Two parallel side frames of 3 mm plate form the body of a model-size petrol helicopter. Spacers hold them apart and square.

Requirements:
- Keep the frames' inner faces 50 mm apart, with the faces at both ends parallel.
- Each end is held at one point, by an M3 screw through a 3.4 mm hole. Screws reach 6 to 10 mm beyond the frame's inner face.
- Taking the screw's axis as datum, the plates behind some spacers overlap in a band only 7 mm up and 7 mm down. A spinning gear passes 10 mm above the axis.
- Carry up to 83 N sideways from a servo, and engine vibration.
- All positions take the same part: 10 pieces a year.

The length matters most here, because it sets how far apart the frames stand. I mill both ends to 50 mm in 6061-T6 and tap them M3, 11 mm deep, which takes the longest screw with a millimetre to spare.

The section is 10 x 10 mm. It stays inside the 14 mm band with 2 mm to each edge, so both plates bear on the whole end face, and it passes 5 mm under the gear. A square end also gives the single screw a broad seat to clamp against, which helps to keep the frames from racking. Strength isn't in question: even if one end took all the bending, 83 N at 50 mm on a section modulus of 167 mm³ is 25 MPa, and 6061-T6 yields at about 275 MPa. At about 13 g a piece I see no point in hollowing it. One plain shape for every position means one batch for the year's ten.

The model, in build123d:

```python
"""Frame block."""

from functools import cache
from build123d import *

X = Vector(1, 0, 0)
Y = Vector(0, 1, 0)
SIDES = (-1, 1)
CUT = Mode.SUBTRACT
PITCH = {2: 0.4, 2.5: 0.45, 3: 0.5, 4: 0.7, 5: 0.8, 6: 1, 8: 1.25, 16: 2}  # ISO metric coarse
UPPER_Y = 25
BLOCK = 10


def facing(spot, way, x=None):
    """The place at spot whose z axis points along way."""
    return Plane(spot, x or (Y if abs(way.X) > 0.5 else X), way).location


def block(xs, ys, zs, r=0, along=None, mode=Mode.ADD):
    """A block between limits (one number: so far to both sides), with all edges, or those along one axis, rounded."""
    spans = [s if isinstance(s, tuple) else (-s, s) for s in (xs, ys, zs)]
    with BuildPart(mode=Mode.PRIVATE) as lump:
        Box(*(abs(b - a) for a, b in spans))
        if r:
            fillet(lump.edges().filter_by(along) if along else lump.edges(), r)
    add(Pos(*((a + b) / 2 for a, b in spans)) * lump.part, mode=mode)


def boss(d, length, way, *spots, mode=Mode.ADD):
    with Locations(*[facing(spot, way) for spot in spots]):
        Cylinder(d / 2, length, align=(Align.CENTER, Align.CENTER, Align.MIN), mode=mode)


def drill(d, depth, way, *spots):
    boss(d, depth, way, *spots, mode=CUT)


def tap(d, depth, way, *spots):
    """A blind thread, drilled three pitches deeper."""
    drill(d, depth, way, *spots)
    drill(d - PITCH[d], depth + 3 * PITCH[d], way, *spots)


def spacer(width, high, half, d, *spots):
    """A bar across the frames, along y, tapped in both ends at spots (x, z)."""
    block(width / 2, half, high / 2)
    for s in SIDES:
        tap(d, 11, Y * -s, *[(x, s * half, z) for x, z in spots or [(0, 0)]])


@cache
def make_frame_block():
    with BuildPart() as bar:
        spacer(BLOCK, BLOCK, UPPER_Y, 3)
    return bar.part


result = make_frame_block()
```
